Each truck of a torch cutting machine has an upright motor, 86 mm square, that gets warm and must be shielded from dust and fingers; this part is the roof and rear wall of its housing, and 24 are needed a year. The truck's sole is 14.7 mm thick and, under the housing, 180 mm across and 175 mm deep; 120 mm of its width runs on behind. Measured from the sole's underside, the motor's top is at 227.7 mm, and fixed front and inner walls, 1.5 mm thick, end at 249.5 mm. An outer side wall, 175 mm deep and 250 mm high, is welded to this part and screwed to the sole, and the two pull off sideways together while the rest stays. The torch works ahead of the truck.

Roof and rear wall are one strip of 1.5 mm DC01 with a single bend, and the steel side wall welds straight to its ends. It is 183 mm wide, so that it covers the 180 mm sole and the walls on both sides.

To slide off sideways it must not rub. The roof's underside is at 250 mm, 0.5 mm above the fixed walls and 22 mm above the motor. The rear wall ends 0.5 mm above the sole.

The motor needs air, so the rear wall has 16 slots of 55 x 5 mm, in two columns behind the motor. They face away from the torch, where the fewest sparks arrive, and 5 mm is too narrow for a finger. The roof stays closed against falling dust. The slots come with the laser-cut blank.

The model, in FreeCAD:

```python
"""Drive cover. With its outer side it pulls off sideways; the cables stay in the inner wall."""

import math

import FreeCAD as App
import Part
from FreeCAD import Vector

THIN = 1.5
SOLE_T = 14.7
COVER_W = 180
COVER_L = 175
COVER_H = 250
COVER_PLAY = 0.5


def folded_section(points, t):
    """Sheet that lies left of a line of corners, bent at an inside radius of one thickness."""
    line = [Vector(0, y, z) for y, z in points]
    ways = [(b - a).normalize() for a, b in zip(line, line[1:])]
    lefts = [Vector(0, -w.z, w.y) for w in (ways[0], *ways, ways[-1])]
    other = [p + (a + b) * (t / (1 + a.dot(b))) for p, a, b in zip(line, lefts, lefts[1:])]
    bends = [2 * t if a.cross(b).x > 0 else t for a, b in zip(ways, ways[1:])]
    corners = line + other[::-1]
    radii = [0, *bends, 0, 0, *[3 * t - r for r in reversed(bends)], 0]
    edges = []
    start = corners[0]
    for before, p, after, r in zip(corners, corners[1:], corners[2:] + corners[:1], radii[1:]):
        if r == 0:
            edges.append(Part.makeLine(start, p))
            start = p
            continue
        a = (p - before).normalize()
        b = (after - p).normalize()
        half = a.getAngle(b) / 2
        bend_start = p - a * (r * math.tan(half))
        bend_end = p + b * (r * math.tan(half))
        middle = p + (b - a).normalize() * (r / math.cos(half) - r)
        edges.append(Part.makeLine(start, bend_start))
        edges.append(Part.Arc(bend_start, middle, bend_end).toShape())
        start = bend_end
    edges.append(Part.makeLine(start, corners[0]))
    return Part.Face(Part.Wire(edges))


def slot_overall(length, width):
    """Upright slot face in the XZ plane, centred on the origin."""
    r = width / 2
    x = length / 2 - r
    return Part.Face(Part.Wire([
        Part.makeLine(Vector(-x, 0, -r), Vector(x, 0, -r)),
        Part.Arc(Vector(x, 0, -r), Vector(x + r, 0, 0), Vector(x, 0, r)).toShape(),
        Part.makeLine(Vector(x, 0, r), Vector(-x, 0, r)),
        Part.Arc(Vector(-x, 0, r), Vector(-x - r, 0, 0), Vector(-x, 0, -r)).toShape(),
    ]))


section = folded_section([(COVER_L + THIN, SOLE_T + COVER_PLAY), (COVER_L + THIN, COVER_H + THIN), (-THIN, COVER_H + THIN)], THIN)
section.translate(Vector(-COVER_W / 2 - THIN, 0, 0))
cover = section.extrude(Vector(COVER_W + 2 * THIN, 0, 0))

# vents for the motor
vent = slot_overall(55, 5).extrude(Vector(0, THIN, 0))
vents = [
    vent.translated(Vector((i - 0.5) * 70, COVER_L, 0.62 * COVER_H + (j - 3.5) * 18))
    for i in range(2)
    for j in range(8)
]
cover = cover.cut(vents)

result = cover
Part.show(result)
```
